A ring is wanted that closes the gap between a valve's vacuum body and the fixed end of its bellows. It also lines up the actuator with the body.

Heights are from the joint between body and actuator, into the body.
- Body: 62 mm bore from 0 to 3 mm, 59.4 mm bore to 4.5 mm, then a 54 mm throat to 8 mm.
- An O-ring 54 x 2 seals between 3 and 4.5 mm.
- Actuator: a spigot 41.95 mm across and 2 mm high enters from below. Its face clamps the ring.
- Bellows: 44 mm outside, wall 0.21 mm, its end at 6 mm; joined gas-tight and centred.
- A spring 31.5 mm across passes through the middle.
- High vacuum outside, air inside; up to 3 bar gauge; bake at 150 °C.
- Quantity: 1,500 a year.

Joining a 0.21 mm bellows wall to a solid ring is the hard part, since the thick side draws the heat away. The ring therefore ends in a lip about 0.6 mm thick and 1.2 mm high. The bellows drops 0.7 mm into it, is centred there and is laser welded at the edge. Turned 316L suits both the weld and the vacuum.

The outside is stepped to the body. A rim of 61.95 mm, 3 mm thick, fills the first bore with 0.05 mm of play and lies flush with the joint, so the actuator's face clamps it. Above it a 53.9 mm neck carries the O-ring. The rim's upper face closes the gland at 1.5 mm, so the 2 mm cord is squeezed 25% and then metal stops it.

The 42 mm bore fits the actuator's spigot, also with 0.05 mm of play, and has a chamfer to lead it in. One ring thus centres body, bellows and actuator.

The part in CadQuery (millimetres):

```python
"""Bellows flange."""

import cadquery as cq

EDGE = 0.5
THROAT_D = 54
BONNET_D = 62
BONNET_T = 3
BONNET_H = 6.7
LIP_D, LIP_BORE, LIP_H, CUFF_L = 45.2, 42, 1.2, 0.7  # the weld lip centres the fixed end of the bellows
BELLOWS_D = 44
RUN = 0.05
PLAY = 0.1

bonnet = cq.Workplane("XY").circle((BONNET_D - RUN) / 2).extrude(BONNET_T).faces(">Z").edges().fillet(EDGE)
throat = cq.Workplane("XY").circle((THROAT_D - PLAY) / 2).extrude(BONNET_H - LIP_H).faces(">Z").edges().fillet(EDGE)
lip = cq.Workplane("XY").circle(LIP_D / 2).extrude(BONNET_H)

flange = (
    bonnet.union(throat)
    .union(lip)
    .faces(">Z")
    .workplane(origin=(0, 0, 0))
    .cboreHole(LIP_BORE, BELLOWS_D + RUN, CUFF_L)
    .faces("<Z")
    .edges(cq.selectors.RadiusNthSelector(0))
    .chamfer(0.5)
)

result = flange
```
